- Closes the front of a rover's sensor tower, carries a solid-state lidar, and keeps the frame square. Each rail of the frame is held by a single screw at either end.
- Datum: the tower's centre line and the lower edge of its lower rail.
- Frame: posts 30 mm wide at ±200 mm; rails 30 mm high, centred at 15 and 390 mm. All faces are flush, with slots on their centre lines that take sliding M6 nuts. The posts end at 405 mm.
- Lidar: 1.5 kg, centred 22 mm to the right, seen from the front, and 101 mm up. Four M5 fixings at ±79 and ±41 mm from its centre; an 18 mm plug leaves its back.
- Sideways jolts: 150 N at the top of the frame.
- One per rover, 20 a year. Outdoors.

A flat sheet stiffens this frame best in its own plane, so the cover also serves as the brace. It is laser-cut from 3.04 mm 5052 and covers posts and rails fully, 430 × 405 mm.

Each corner gets two M6 screws, one in the post and one in the rail, each 45 mm from where their centre lines cross. The plate then works as a gusset in every corner. A jolt of 150 N puts 150 × 0.375 / 4 = 14 N m on a corner, or 440 N on each of its two screws, as the line between them passes 32 mm from where the centre lines cross. Clamping friction holds that: at a coefficient of 0.15 it takes 2.9 kN of clamping, which an M6 screw reaches at about 3.5 N m. The nuts slide, so plain 6.6 mm holes are accurate enough.

The lidar bolts through four 5.5 mm holes. A 24 mm hole behind it leaves 3 mm all round the plug, so the lidar can be taken off to the front with its plug on.

The model, in CadQuery:

```python
"""Front plate.

Heights in the lists below are over the ground; the brief's datum lies at 868.
The solid's origin is the middle of the plate's back, 202.5 above that datum, with y up and z to the front.
"""

import cadquery as cq

THIN = 3.04
CLEAR = {3: 3.4, 4: 4.5, 5: 5.5, 6: 6.6, 10: 11}  # clearance holes
PROFILE = 30
POST_X = 200
POST_TOP = 1273
PLATE_H = 405
TOWER_W = 2 * POST_X + PROFILE
RAIL_Z = (POST_TOP - PLATE_H + PROFILE / 2, POST_TOP - PROFILE / 2)
PLATE_INSET = 45
PLATE_Z = POST_TOP - PLATE_H / 2
PLATE_RAIL_SCREWS = [(i * (POST_X - PLATE_INSET), z) for z in RAIL_Z for i in (-1, 1)]
PLATE_POST_SCREWS = [(i * POST_X, z) for z in (RAIL_Z[0] + PLATE_INSET, RAIL_Z[1] - PLATE_INSET) for i in (-1, 1)]
FLASH_AT = (22, 969)
FLASH_SCREWS = [(i * 79, j * 41) for i in (-1, 1) for j in (-1, 1)]


def flat_plate(w, h, t, middle, *drilled):
    """A rectangular plate with broken corners; each further word is a list of places and their hole."""
    plate = cq.Workplane("XY").box(w, h, t, centered=(True, True, False)).edges("|Z").fillet(1.5)
    for places, d in drilled:
        plate = (
            plate.faces(">Z")
            .workplane(origin=(0, 0, 0))
            .pushPoints([(x - middle[0], y - middle[1]) for x, y in places])
            .hole(d)
        )
    return plate


flash = [(FLASH_AT[0] + x, FLASH_AT[1] + z) for x, z in FLASH_SCREWS]

result = flat_plate(TOWER_W, PLATE_H, THIN, (0, PLATE_Z), (PLATE_RAIL_SCREWS + PLATE_POST_SCREWS, CLEAR[6]), (flash, CLEAR[5]), ([FLASH_AT], 24))
```
